Under a drone hang two bays, each with a battery that a gloved hand must slide in and out. We need the seat it slides on, 200 a year.

Origin in the middle of the bay's floor, x across the pack, y towards the open end, z up. The pack weighs 3.5 kg and is 62 mm wide and 118 mm high. 194 mm of its length rests in the bay, centred on y 0. The rest stands out of the open end, with its underside 3.5 mm higher. Two 20 mm straps go round pack and floor at y ±73.

The floor is 62 mm wide, and the bay is free between y -107 and 107. M4 nuts 8 mm across and 2 mm high stand on the floor at y ±45, x -21 and 9 in one bay, 21 and -9 in the other. In the first, M3 screw ends reach in to x 34 at y ±40, z 10. The seat is glued to the floor.

The pack must not slide out if a strap is forgotten.

The seat needs runners, side guides and a catch in one piece, so I print it in PA12; nylon also slides well on the pack's case.

The pack runs on a 4 mm high frame. Two windows in it, 51 x 78 mm, clear the floor nuts. Kerbs 12 mm high guide the pack with 0.3 mm of play a side. Near the ends they rise to 26 mm and steady it against tipping. They stop for 22 mm at each strap.

A 4 mm wall stops the pack at the closed end. At the open end a 3 mm lip stands in the step under the pack's head. The pack drops behind it when home, and must be lifted over it to leave, so it can't slide out even without straps. Only the straps hold it down, though: a hard jolt can lift a loose pack those 3 mm and free it, so both must be shut before each flight. The step is 3.5 mm high, which leaves 0.5 mm above the lip.

Kerb holes of 8 mm widen the 0.2 mm gap at the M3 screw ends.

CAD program (build123d, mm):

```python
"""Battery cradle."""

import functools
from build123d import *

SHEET = 2
CLAMP_Y = 45
TRAY_Z = 138
TRAY_X = (207, 269)
TRAY_SCREW_Z = 150
TAB_SCREW_Y = 40
CRADLE_T, CRADLE_WALL, CRADLE_PLAY, CRADLE_KERB, CRADLE_LUG, CRADLE_LIP = 4, 2.5, 0.3, 12, 26, 3
BATTERY_W = 194
STRAP_Y = 73
STRAP_W = 20
BATTERY_T = TRAY_X[1] - TRAY_X[0]
SIGNS = (1, -1)


def facing(point, way):
    """The place of a screw, nut or hole whose own z points along way."""
    return Plane(origin=point, z_dir=way).location


def outline(points, radius=0):
    """A polygon with rounded corners; a point may carry a radius of its own as a third number."""
    with BuildSketch(mode=Mode.PRIVATE) as shape:
        with BuildLine():
            Polyline([p[:2] for p in points], close=True)
        make_face()
        for p in points:
            if r := p[2] if len(p) > 2 else radius:
                fillet(shape.vertices().sort_by_distance((*p[:2], 0))[0], r)
    face = shape.sketch.face()
    return face if face.normal_at().Z > 0 else -face


def cross_drill(places, d, length):
    with Locations(*places):
        Cylinder(d / 2, length, mode=Mode.SUBTRACT)


@functools.cache
def make_battery_cradle():
    """The pack slides in on its runners, between kerbs, up to the end wall, and drops behind the lip; the straps keep it down."""
    side, end, wall = BATTERY_T / 2 + CRADLE_PLAY, BATTERY_W / 2 + CRADLE_PLAY, CRADLE_WALL
    near, far = STRAP_Y - STRAP_W / 2 - 1, STRAP_Y + STRAP_W / 2 + 1
    with BuildPart() as cradle:
        with BuildSketch():
            Rectangle(BATTERY_T, 2 * end)
            with GridLocations(0, 2 * CLAMP_Y + 10, 1, 2):
                RectangleRounded(BATTERY_T - 11, 78, 4, mode=Mode.SUBTRACT)
        extrude(amount=CRADLE_T)
        for start, stop, high in ((-end - 4, -far, CRADLE_LUG), (-near, near, CRADLE_KERB), (far, end + 6, CRADLE_LUG)):
            with BuildSketch(Plane.XZ.offset(-stop)):
                add(outline([(BATTERY_T / 2, 0), (side + wall, 0), (side + wall, high), (side + 1, high), (side, high - 2), (side, CRADLE_T), (BATTERY_T / 2, CRADLE_T)]))
                mirror(about=Plane.YZ)
            extrude(amount=stop - start)
        with BuildSketch(Plane.YZ):
            add(outline([(-end - 4, 0), (-end, 0), (-end, CRADLE_LUG), (-end - 4, CRADLE_LUG)]))
            add(outline([(end, 0), (end + 6, 0), (end + 6, CRADLE_T), (end + 2, CRADLE_T + CRADLE_LIP), (end, CRADLE_T + CRADLE_LIP)]))
        extrude(amount=side + 1, both=True)
        cross_drill([facing((0, s * TAB_SCREW_Y, TRAY_SCREW_Z - TRAY_Z - SHEET), (1, 0, 0)) for s in SIGNS], 8, 2 * BATTERY_T)  # room for the M3 screw ends
    return cradle.part


result = make_battery_cradle()
```
